This part is the base of a robot's lifting head. Positions are x across, y along, from the middle.

- Beneath it two 32 mm posts (x ±60) and a 22 mm conduit (38, 56) come up through it into a clamp on top, held by four M6 screws at 64 × 30 mm.
- Nozzle units stand on M4 screws at (180, −55), (180, 25), (−180, 55) and (−180, −25).
- Circuit board: four 4.2 mm standoffs, 112 × 56 mm, about (0, −101). Network switch: M4 at (85, 100) and (125, 100).
- Probe: M12 at (152, −100). Hose grommets: 14 mm holes at (38, 116) and (−72, 80).
- A box, 453 × 277 mm inside with 1.5 mm walls, drops over it. It must rest here when unscrewed. Its M4 screws enter from both ends at y ±90, 22 mm up.
- Equipment: 8 kg, with jolts.
- Damp; 30 a year.

All these units need one common surface, so I make it one sheet: 4 mm 5052-H32, laser-cut with every hole in place and folded twice. Cutting the holes together keeps clamp, nozzles and box in line without a jig.

The two end flanges are 34 mm high and 220 mm long. They keep the end edges straight and hold press-in nuts for the box's M4 screws. They run across the overhang, so they don't stop the ends sagging; the plain sheet does. Half the equipment, 39 N taken at x 180, pulls 148 mm out from the clamp's screws: 5.8 N m on about 236 mm of sheet between the holes, or 9 MPa. 5052-H32 yields at 130 MPa or more, which leaves room for jolts and for the peaks beside the screws. The flanges stand 452.2 mm apart outside, so the 453 mm box slides over them with 0.4 mm a side.

Four ears at the corners reach out to 456 mm, under the box's end walls. The box rests on them while its screws are out, so one person can fit it. Short gaps separate the ears from the flanges, so that the folds don't tear them.

The holes for posts and conduit are about 1 mm larger than the tubes; the clamp alone locates them.

The model, in CadQuery:

```python
"""Head floor."""

import math
import cadquery as cq

SIDES = (-1, 1)  # left, right
CLEAR = {3: 3.4, 4: 4.5, 5: 5.5, 6: 6.6, 8: 9, 10: 11}
CLINCH = {4: (5.4, 7.9, 2), 5: (6.4, 8.7, 2)}  # shank, body, height
STANDOFF_D = 4.2
SKIN_T = 1.5
BOARD_HOLES = (112, 56)
POST_X = 60
POST_D = 32
CONDUIT_X, CONDUIT_Y, CONDUIT_D = 38, 56, 22
SMALL_GROMMET_HOLE = 14
HEAD = (456, 280, 220)
HEAD_FLOOR_T, HEAD_FLANGE, HEAD_SCREWS = 4, (220, 34), (180, 22)
HOOD_PLAY, HOOD_SEAT_Y = 0.4, 114  # the hood is the box that drops over the floor: it slides over the coated flanges and rests on four ears
PROBE = (152, -100)
HOSE_LOOP = ((CONDUIT_X, 116), (-72, 80))
HEAD_CLAMP_HOLES = (64, 30)
PIVOT_X = 180
CRADLE_HOLES = 80
VALVE_YS = (-45, -15, 15, 45)
VALVE_BOARD_Y, HEAD_SWITCH, HEAD_SWITCH_HOLES = -101, (105, 100), 40


def grid(width, length, x=0, y=0):
    """The corners of a rectangle of holes, or the two ends of a row."""
    return [(x + i * width / 2, y + j * length / 2) for i in (SIDES if width else (0,)) for j in (SIDES if length else (0,))]


def block(width, length, z0, z1, x=0, y=0):
    return cq.Workplane("XY", origin=(x, y, z0)).box(width, length, z1 - z0, centered=(True, True, False))


BAR_Y = (VALVE_YS[0] + VALVE_YS[2]) / 2
CRADLE_BOLTS = [(s * PIVOT_X, s * y) for s in SIDES for _, y in grid(0, CRADLE_HOLES, y=BAR_Y)]  # the left half is the right one turned round
HEAD_SWITCH_BOLTS = grid(HEAD_SWITCH_HOLES, 0, *HEAD_SWITCH)
POST_SEATS = [(s * POST_X, 0, POST_D + 0.05) for s in SIDES] + [(CONDUIT_X, CONDUIT_Y, CONDUIT_D + 0.2)]  # x, y, seat

half, depth, (length, high) = HEAD[0] / 2 - SKIN_T - HOOD_PLAY, HEAD[1] / 2 - SKIN_T - 0.5, HEAD_FLANGE

# the folded sheet
inside = block(2 * (half - HEAD_FLOOR_T), length, HEAD_FLOOR_T, high).edges("|Y").edges("<Z").fillet(HEAD_FLOOR_T)
floor = block(2 * half, length, 0, high).edges("|Y").edges("<Z").fillet(2 * HEAD_FLOOR_T).cut(inside)
floor = floor.union(block(HEAD[0] - 6 * HEAD_FLOOR_T, 2 * depth, 0, HEAD_FLOOR_T))
for s in SIDES:  # the ears on which the hood rests
    floor = floor.union(block(HEAD[0], depth - HOOD_SEAT_Y, 0, HEAD_FLOOR_T, y=s * (depth + HOOD_SEAT_Y) / 2))

holes = [([(x, y)], math.floor(seat + 1)) for x, y, seat in POST_SEATS] + [
    (grid(*HEAD_CLAMP_HOLES), CLEAR[6]),
    (CRADLE_BOLTS + HEAD_SWITCH_BOLTS, CLEAR[4]),
    (HOSE_LOOP, SMALL_GROMMET_HOLE),
    ([PROBE], 12.5),
    (grid(*BOARD_HOLES, y=VALVE_BOARD_Y), STANDOFF_D),
]
for spots, d in holes:
    floor = floor.cut(cq.Workplane("XY").pushPoints(spots).circle(d / 2).extrude(HEAD_FLOOR_T))

# the side bolts, through both flanges
floor = floor.cut(
    cq.Workplane("YZ")
    .pushPoints(grid(HEAD_SCREWS[0], 0, y=HEAD_SCREWS[1]))
    .circle(CLINCH[4][0] / 2)
    .extrude(HEAD[0] / 2, both=True)
)

result = floor
```
